- A pad between a barometer and the roof of its plastic cover, in a toy quadcopter. It damps gusts from the rotors but lets slow changes of pressure through.
- Roof: 3.0 mm above the circuit board, with a 1.2 mm breathing hole directly over the sensor.
- Barometer: 1.0 mm high on the board.
- Cover walls: 3.5 mm from the hole's centre on one side and 3.6 mm on the next; open on the other two.
- The pad is fitted to the cover first, and must stay there when the cover is lifted off.
- Dry use, no load beyond its own squeeze; 30,000 a year.

Air has to pass through the pad, so it is foam with open cells, blanked from strip on a steel-rule die.

It is 3 mm thick, the full height under the roof. The barometer then squeezes it by a third, to 2 mm, and the foam closes round the sensor. Air from the breathing hole must go through it.

In plan it is 6 × 6 mm, centred on the hole. That leaves about 0.5 mm to the nearer walls, so it drops in without being steered. The corners are rounded by 1 mm. Glue on the roof side holds it when the cover comes off. It goes on as a small dot at each corner only, because a coat across the middle would seal the breathing hole and the cells under it.

CAD program (CadQuery, mm):

```python
"""Barometer foam."""

import cadquery as cq

FOAM = (6, 6, 3)

result = (
    cq.Workplane("XY")
    .box(*FOAM, centered=(True, True, False))
    .edges("|Z")
    .fillet(1)
)
```
